Needed: 30,000 wheels a year for a servo's second reduction, each driven at 9.3 mm centres by a 12-tooth nylon pinion (module 0.3, shift 0.4) with 17 N at stall, at 50:12, and passing 0.11 N m to a steel pinion pressed into it. From the level of the nylon gear's large disc, which passes underneath, the nylon pinion's teeth reach up to 2.4 mm; a fixed round bridge 7.8 mm across stands on the wheel's own axis up to 2.9 mm, with a 3 mm boss on it to 3.2 mm; the steel pinion's 3.2 mm knurled shank runs from 3.25 to 4.9 mm. A third gear, 7.3 mm across its teeth, turns 9.3 mm away from 2.45 mm upward, and everything runs in grease at 620 rpm.

The wheel has to mesh low down yet hold its pinion above a fixed bridge, so it takes the shape of a hat. The toothed rim is at the bottom, and a hub rises over the bridge to grip the shank.

The rim is 1.9 mm wide and keeps 0.3 mm from the disc below and 0.25 mm from the gear above. That is nearly all the room there is, and the width spreads the load on the nylon teeth.

The hub is 10.4 mm across. The neighbouring gear's teeth come within 5.65 mm of the axis, so 0.45 mm remains. Inside, an 8.6 mm hollow clears the bridge by 0.4 mm all round. The hub's 1.65 mm top is bored 3.2 mm for the shank.

Free-cutting brass turns and hobs cleanly. Hub, rim and bore are turned in one chucking so that the teeth run true, and the hollow is turned from the other side. The teeth are thinned by 0.09 mm, which leaves the nylon ones at full strength.

CAD program (build123d, mm):

```python
"""Second wheel. The rim's underside is at z = 0, 0.3 mm above the nylon gear's disc.

THRUST_Z, WHEEL_2_Z and PINION_2_Z are heights in the servo, where the top of that disc is at 23.6.
"""

from functools import cache
from math import acos, cos, degrees, pi, radians, sin, tan
from typing import NamedTuple
from build123d import *

class Teeth(NamedTuple):
    module: float
    count: int
    shift: float
    thinning: float
    topping: float = 0
    pressure: float = 20
    dedendum: float = 1.25

    @property
    def pitch(self):
        return self.module * self.count / 2

    @property
    def tip(self):
        return self.pitch + self.module * (1 + self.shift - self.topping)

    @property
    def root(self):
        return self.pitch - self.module * (self.dedendum - self.shift)


WHEEL_2 = Teeth(0.3, 50, -0.4, 0.09)
THRUST_Z = 26.8
END_PLAY = 0.05
WHEEL_2_Z, WHEEL_2_T = 23.9, 1.9  # as wide as running gaps allow between the nylon gear's disc and the third gear, to spread the load on the nylon pinion
HUB_2_D, HUB_2_H, HUB_2_EDGE, HOLLOW_2_D, SHANK_2_D = 10.4, 4.6, 0.4, 8.6, 3.2
PINION_2_Z = THRUST_Z + END_PLAY
SHANK_2_L = WHEEL_2_Z + HUB_2_H - PINION_2_Z
ON_FLOOR = (Align.CENTER, Align.CENTER, Align.MIN)


def polar(radius, angle):
    return radius * cos(radians(angle)), radius * sin(radians(angle))


def top_edges(part):
    return part.edges().group_by(Axis.Z)[-1]


@cache
def gear_outline(teeth):
    """Involute spur gear, with a tooth on +X."""
    alpha, pitch = radians(teeth.pressure), teeth.pitch
    base = pitch * cos(alpha)
    thickness = teeth.module * (pi / 2 + 2 * teeth.shift * tan(alpha)) - teeth.thinning

    def half(radius):
        angle = acos(min(base / radius, 1))
        return degrees(thickness / (2 * pitch) + tan(alpha) - alpha - tan(angle) + angle)

    fillet_top, step = teeth.root + 0.3 * teeth.module, 360 / teeth.count
    foot = max(base, fillet_top)
    flank = (foot, (foot + teeth.tip) / 2, teeth.tip)
    with BuildLine() as tooth:
        for side in (-1, 1):
            ThreePointArc(*(polar(r, side * half(r)) for r in flank))
            if foot > fillet_top:
                Line(polar(fillet_top, side * half(foot)), polar(foot, side * half(foot)))
        ThreePointArc(*(polar(teeth.tip, side * half(teeth.tip)) for side in (-1, 0, 1)))
        ThreePointArc(polar(fillet_top, half(foot)), polar(teeth.root, step / 2), polar(fillet_top, step - half(foot)))
    with BuildSketch() as outline:
        make_face([edge.rotate(Axis.Z, k * step) for k in range(teeth.count) for edge in tooth.edges()])
    return outline.sketch


with BuildPart() as wheel:
    extrude(gear_outline(WHEEL_2), amount=WHEEL_2_T)
    Cylinder(HUB_2_D / 2, HUB_2_H, align=ON_FLOOR)
    chamfer(top_edges(wheel), HUB_2_EDGE)
    Cylinder(HOLLOW_2_D / 2, HUB_2_H - SHANK_2_L, align=ON_FLOOR, mode=Mode.SUBTRACT)  # covers the bridge
    Hole(SHANK_2_D / 2)

result = wheel.part
```
